Two of these plates, 3 mm apart, form the last joint of a mechanical little finger. Take the hinge axis as datum, x to the fingertip and y to the back. A 6.9 mm hub on the axis is cemented into the plates. A fixed 3.9 mm peg on the outer link, 7.5 mm behind the axis when the finger is straight, must stop the joint there and after 60° of curl. A silicone ring runs over the back of the joint on the plates' edges at a constant 9 mm radius, to a hook at x = 9 whose ring passes at y = 6.4 and above. The hook's cross piece is 3 mm thick, with tabs 6 mm high centred on y = -2. A 3 mm core fills the last 12 mm and takes a 2.9 mm dowel at (19, 0.5). The fingertip ends at x = 26. It takes knocks of 10 N, and an estimated 1.25 N m if the finger springs open. Clear; 40 a year.

Hinge, stop and spring track all lie in one flat outline, so the plate is laser-cut from 2 mm cast acrylic. Its round holes are reamed in a jig.

The heel is a 9 mm radius, polished so that the ring isn't nicked. Bare silicone clings even to polished acrylic, so heel and ring are powdered with dry PTFE, again at each change of ring, to let the ring slide. A notch in it gives the peg its 60°. The notch floor is at 5.1 mm, clear of the peg and 1.6 mm outside the hub's hole; the cemented hub backs up that thin wall. The notch's corners are R2 to spread the blow, and its flanks run 1.3 mm past the peg's contact line, so the peg never lands on their ends. A 10 N knock puts 10 × 26 / 7.5 = 35 N on the peg. Springing open puts 167 N on it, which needs a test.

Round the hook the back dips to y = 5.4, so the ring passes 1 mm above it. The fingertip has an R8.5 pad and an R2 nail edge.

The model, in FreeCAD:

```python
"""Little tip plate."""

import math
import FreeCAD as App
import Part
from FreeCAD import Vector

THIN = 2  # cast acrylic for link plates, palm and cuff
SHEET = 3  # cast acrylic for the frame and the cord guides
SLOT_PLAY = 0.2  # of a slot over its tab, and of a drilled hole over a stock rod
PIN_PLAY = 0.1  # off each pin and peg
LEAD_IN = 0.3  # chamfer on pins, rods and holes
PEG = 3  # dowels
TIP_HUB, TIP_DRUM, TIP_AHEAD = 7, 9, 9  # here the elastic lies on the tip plates' heels, and the cord on the hub
FINGER_SWING = (95, 110, 60)  # full curl of knuckle, middle joint and tip joint, in degrees
STOP_PEG = 4
STOP_ANGLE = 180
NOTCH_FLOOR, NOTCH_R = 5.1, 2  # the notch's corners are as round as the peg, and its flanks run on well past the line that the peg bears on
GUIDE_TAB, SHOULDER = 6, 1
LOW_TAB = SHOULDER - GUIDE_TAB / 2
TIP_GUIDE_TOP = 5.5
LITTLE_LINKS = (77, 48, 26)
CORE_LENGTH = 12
BACK, NAIL, PALM, PAD_R, NAIL_R = 7, 5, 7, 8.5, 2  # over the solid end: height where it starts and ends, depth, and its two radii
CORE_PEG = (-7, 0.5)  # from the fingertip's end
RING_DIP = (12, 14)  # the tip's back is cut down round its hook as far as the first, and has risen again by the second


def polar(radius, angle):
    return radius * math.cos(math.radians(angle)), radius * math.sin(math.radians(angle))


def corners(plate, *points):
    """The plate's upright edges at these points."""
    return [e for e in plate.Edges if any(e.CenterOfMass.distanceToPoint(Vector(x, y, 0)) < 0.01 for x, y in points)]


def hole_rims(plate):
    """The edges of a flat plate's round holes, on both faces."""
    return [e for e in plate.Edges if isinstance(e.Curve, Part.Circle) and len(e.Vertexes) == 1]


def at_base(point):
    return Vector(point[0], point[1], -THIN / 2)


length = LITTLE_LINKS[2]
swing = FINGER_SWING[2]
opened = 0

# The corners of the tip's solid end, from the palm side round to the back
end = [(length - CORE_LENGTH, -PALM), (length, -PALM), (length, NAIL), (length - CORE_LENGTH, BACK)]
floor, peg = TIP_GUIDE_TOP - PIN_PLAY, (STOP_PEG - PIN_PLAY) / 2
dip = [(RING_DIP[0], floor), (math.sqrt(TIP_DRUM**2 - floor**2), floor)]
inner, outer = (
    [polar(radius, STOP_ANGLE + opened + bend + sense * math.degrees(math.asin(peg / radius))) for bend, sense in ((0, -1), (swing, 1))]
    for radius in (NOTCH_FLOOR, TIP_DRUM)
)

edges = Part.makePolygon([at_base(p) for p in (inner[1], outer[1], *end, *dip)]).Edges
edges.append(Part.Arc(at_base(dip[-1]), at_base((0, TIP_DRUM)), at_base(outer[0])).toShape())
edges.append(Part.LineSegment(at_base(outer[0]), at_base(inner[0])).toShape())
notch_middle = polar(NOTCH_FLOOR, STOP_ANGLE + opened + swing / 2)
edges.append(Part.Arc(at_base(inner[0]), at_base(notch_middle), at_base(inner[1])).toShape())
plate = Part.Face(Part.Wire(edges)).extrude(Vector(0, 0, THIN))

plate = plate.makeFillet(NOTCH_R, corners(plate, *inner))
plate = plate.makeFillet(PAD_R, corners(plate, end[1]))
plate = plate.makeFillet(NAIL_R, corners(plate, end[2]))

hub = Part.makeCylinder(TIP_HUB / 2, THIN + 2, Vector(0, 0, -THIN / 2 - 1))
core_peg = Part.makeCylinder(PEG / 2, THIN + 2, Vector(length + CORE_PEG[0], CORE_PEG[1], -THIN / 2 - 1))
slot_length, slot_width = SHEET + SLOT_PLAY, GUIDE_TAB + SLOT_PLAY
slot = Part.makeBox(
    slot_length, slot_width, THIN + 2,
    Vector(TIP_AHEAD - slot_length / 2, LOW_TAB - slot_width / 2, -THIN / 2 - 1),
)
plate = plate.cut(hub).cut(slot).cut(core_peg)
plate = plate.makeChamfer(LEAD_IN, hole_rims(plate))

result = plate
Part.show(result)
```
